- Carries an overhanging cross beam above a moving saddle. 100 a year.
- Datum: middle of the saddle's front edge, on its top face. The upright's front is flush with that edge.
- Saddle: M6 screws come up at ±23 and ±69 mm, 9 mm behind the edge; 6 mm dowels at ±46.
- Beam, on the front: axis 121 mm up, 100 mm high over its flanges. M6 threads at ±82 mm, 33 above and below the axis; 6 mm dowels at ±15, 33 above.
- Two clamp bars on the front, covering heights 53 to 77 and 165 to 189 mm; M6 threads at ±35, 60 above and below the beam's axis.
- Two gussets behind, at ±60; M6 threads 38 and 110 mm up.
- Two M4 earth points on the back.
- Loads from the beam: 120 N m about the vertical, 70 N m in the plate's plane, 370 N fore and aft.

Everything here bolts to a flat face, so the piece is a plate of 6061-T6, 196 × 195 × 18 mm, milled on both sides and on edge.

- The thickness comes from the foot: M6 threads run up into the lower edge and keep 6 mm of metal on each side. Fore-and-aft bending is then mild, 370 × 121 / (196 × 18² / 6) = 4.2 MPa even without the gussets.
- The width leaves 16 mm outside the beam's screws, and the height 6 mm above the upper clamp bar.
- The gussets' upper screws lie behind the beam, so their heads are sunk 6.4 mm into the front. The screws for beam and bars are sunk into the back.
- The foot's dowel holes are reamed to 6.03 mm. Two round holes 92 mm apart would otherwise jam on their dowels. The price is that the plate must be squared before its screws are tightened.

The model, in FreeCAD:

```python
"""Upright."""

import FreeCAD as App
import Part
from FreeCAD import Vector

FRONT = Vector(0, -1, 0)
BACK = Vector(0, 1, 0)
DOWN = Vector(0, 0, -1)


def both(size):
    return (-size, size)


def row(count, pitch, middle=0):
    return [middle + (k - (count - 1) / 2) * pitch for k in range(count)]


def grid(us, vs):
    return [(u, v) for u in us for v in vs]


METRIC = {
    4: dict(pitch=0.7, clear=4.5, bore=7.5, sink=4.4),
    6: dict(pitch=1, clear=6.6, bore=11, sink=6.4),
}
SLIP = 0.03  # what a pair of dowels is smaller than the holes that go over them
GUIDE_20_TOP = 30  # profile rail 20, standard block
SEAT_Z = 95
DOWEL_DEEP = 8
SADDLE_T = 20
SADDLE_Z = SEAT_Z + GUIDE_20_TOP
UPRIGHT_W, UPRIGHT_H, UPRIGHT_T = 196, 195, 18
UPRIGHT_SCREWS, UPRIGHT_DOWELS = grid(row(4, 46), [UPRIGHT_T / 2]), grid(both(46), [UPRIGHT_T / 2])
GUSSET_X = 60
GUSSET_FRONT_Z = (38, 110)
BAR_SCREW_X = 35
BAR_SCREW_Z = 60
CROSS_Z = 266
CROSS_RAIL_Z = 33
BEAM_SCREWS, BEAM_DOWELS = grid(both(82), both(CROSS_RAIL_Z)), grid(both(15), [CROSS_RAIL_Z])  # x from the upright's middle
UPRIGHT_EARTHS = grid([-74], (38, 50))
EARTH_TAP = 8


def spots(way, at, pattern):
    """Places on a face that looks toward way, each with the direction out of the face.

    u and v are the two other axes, in the order x, y, z.
    """
    if way.y:
        return [(Vector(u, at, v), way) for u, v in pattern]
    return [(Vector(u, v, at), way) for u, v in pattern]


def shifted(pattern, u=0, v=0):
    return [(a + u, b + v) for a, b in pattern]


def drill(shape, places, d, deep):
    return shape.cut([Part.makeCylinder(d / 2, deep, point, way * -1) for point, way in places])


def tap(shape, places, size, deep):
    """A blind thread, with the core hole three pitches deeper."""
    pitch = METRIC[size]["pitch"]
    shape = drill(shape, places, size - pitch, deep + 3 * pitch)
    return drill(shape, places, size, deep)


def ream(shape, places, d, deep):
    """A blind dowel hole, H7, with room for the reamer's end."""
    shape = drill(shape, places, d - 0.2, deep + 1)
    return drill(shape, places, d, deep)


def counterbore(shape, places, size, through):
    shape = drill(shape, places, METRIC[size]["clear"], through)
    return drill(shape, places, METRIC[size]["bore"], METRIC[size]["sink"])


BEAM_Z = CROSS_Z - SADDLE_Z - SADDLE_T  # the beam's axis above the upright's foot
BAR_SCREWS = grid(both(BAR_SCREW_X), both(BAR_SCREW_Z))

upright = Part.makeBox(UPRIGHT_W, UPRIGHT_T, UPRIGHT_H, Vector(-UPRIGHT_W / 2, 0, 0))
upright = counterbore(upright, spots(FRONT, 0, grid(both(GUSSET_X), GUSSET_FRONT_Z)), 6, UPRIGHT_T)
upright = counterbore(upright, spots(BACK, UPRIGHT_T, shifted(BAR_SCREWS + BEAM_SCREWS, v=BEAM_Z)), 6, UPRIGHT_T)
upright = ream(upright, spots(FRONT, 0, shifted(BEAM_DOWELS, v=BEAM_Z)), 6, DOWEL_DEEP)
upright = tap(upright, spots(BACK, UPRIGHT_T, UPRIGHT_EARTHS), 4, EARTH_TAP)
upright = tap(upright, spots(DOWN, 0, UPRIGHT_SCREWS), 6, 13)
upright = ream(upright, spots(DOWN, 0, UPRIGHT_DOWELS), 6 + SLIP, DOWEL_DEEP + 1)

result = upright
Part.show(result)
```
